The first gear on a small toy motor. Measure from the motor's front face, along its shaft. The shaft is 1 mm across, 0.85 mm over its flat, and ends at 3.6 mm. The gearbox floor is at 1.5 mm and a retaining post at 3.9 mm, so the pinion lives between them. It is pressed on before the motor goes into its case, so it must pass the 4.1 mm hole in that floor.

It drives a 27-tooth wheel of module 0.3 and 20 degrees, 5.5 mm away, at 3:1. That wheel's teeth run from 1.8 to 2.9 mm, and its tips are 8.7 mm across.

The motor turns at 13,500 rpm and stalls at 0.8 mN m. When a cat jerks the toy's wheel, about 3 mN m comes back through the train. Light grease, room temperature. 100,000 a year.

Three to one against 27 teeth means nine teeth. At 20 degrees a plain nine-tooth gear is undercut at the root, so I shift the profile outward by 0.5 module; about 0.47 is enough. The tips come out 3.5 mm across, which passes the floor's hole, and the roots 2.1 mm, which leaves 0.56 mm of plastic round the shaft.

The jerk of 3 mN m puts 3 / 1.375 = 2.2 N on the teeth. Moulded nylon takes that and runs quietly against the wheel.

The bore copies the shaft's flat, so the flat drives and the 0.02 mm press only holds the pinion for assembly. After that the post keeps it on. A short lead-in starts it on the shaft. It is 1.9 mm long and ends flush with the shaft, so its teeth overlap the wheel's on both sides.

The model, in CadQuery:

```python
"""Motor pinion. z = 0 is its end toward the motor, 1.7 mm from the motor's front face.
MOTOR_FACE and FACES are measured from the middle of the toy."""

import math
import cadquery as cq

LEAD_IN = 0.3
PLAY = 0.1
SHAFT_D = 1
SHAFT_FLAT = 0.85
SHAFT_L = 3.6
STAGES, MODULES, CENTRES = [(9, 27), (9, 30), (8, 24)], (0.3, 0.3, 0.4), (5.5, 5.95, 6.6)
PRESSURE_ANGLE, BACKLASH, TIP_CLEARANCE = 20, 0.03, 0.1
SHIFT, ADDENDA, ROOT_ROUND = 0.5, (0.85, 1.15), 0.3
FACES = [(10, 11.1), (11.45, 13.35), (13.7, 17.2)]
MOTOR_FACE = 8.2
SNUG = 0.02


def involute(angle):
    return math.tan(angle) - angle


def teeth(stage, member):
    """The pinion (0) or the wheel (1) of a stage, with a tooth on +x. The wheel takes the shift that the centre distance leaves."""
    angle, module, counts = math.radians(PRESSURE_ANGLE), MODULES[stage], STAGES[stage]
    working = math.acos(module * sum(counts) / 2 * math.cos(angle) / CENTRES[stage])
    shifts = SHIFT, (involute(working) - involute(angle)) * sum(counts) / (2 * math.tan(angle)) - SHIFT
    tips = [module * (z / 2 + x + addendum) for z, x, addendum in zip(counts, shifts, ADDENDA)]
    count, tip, root = counts[member], tips[member], CENTRES[stage] - tips[1 - member] - TIP_CLEARANCE
    pitch, thickness = module * count / 2, module * (math.pi / 2 + 2 * shifts[member] * math.tan(angle)) - BACKLASH
    base, foot = pitch * math.cos(angle), root + ROOT_ROUND * module
    start = max(base, foot)
    middle = start + 0.4 * (tip - start)

    def half(radius):
        return thickness / (2 * pitch) + involute(angle) - involute(math.acos(base / radius))

    def at(radius, turn):
        return radius * math.cos(turn), radius * math.sin(turn)

    outline = cq.Workplane("XY").moveTo(*at(foot, -half(start)))
    for k in range(count):
        turn = math.tau * k / count
        if start > foot:
            outline = outline.lineTo(*at(start, turn - half(start)))
        outline = (
            outline.threePointArc(at(middle, turn - half(middle)), at(tip, turn - half(tip)))
            .lineTo(*at(tip, turn + half(tip)))
            .threePointArc(at(middle, turn + half(middle)), at(start, turn + half(start)))
        )
        if start > foot:
            outline = outline.lineTo(*at(foot, turn + half(start)))
        outline = outline.threePointArc(
            at(root, turn + math.pi / count), at(foot, turn + math.tau / count - half(start))
        )
    return outline.close()


def shaft_section(less=0):
    """The motor's shaft where its flat drives the pinion."""
    radius, flat = (SHAFT_D - less) / 2, SHAFT_FLAT - SHAFT_D / 2
    y = math.sqrt(radius**2 - flat**2)
    return cq.Workplane("XY").moveTo(flat, -y).lineTo(flat, y).threePointArc((-radius, 0), (flat, -y)).close()


bore_r = (SHAFT_D - SNUG) / 2
lead_in = (
    cq.Workplane("XZ")
    .polyline([
        (0, 0),
        (bore_r + LEAD_IN / 2, 0),
        (bore_r, LEAD_IN / 2),
        (bore_r, LEAD_IN * 0.6),
        (0, LEAD_IN * 0.6),
    ])
    .close()
    .revolve(360, (0, 0), (0, 1))
)

result = (
    teeth(0, 0)
    .extrude(MOTOR_FACE + SHAFT_L - FACES[0][0] + PLAY)
    .cut(shaft_section(SNUG).extrude(SHAFT_L))
    .cut(lead_in)
)
```
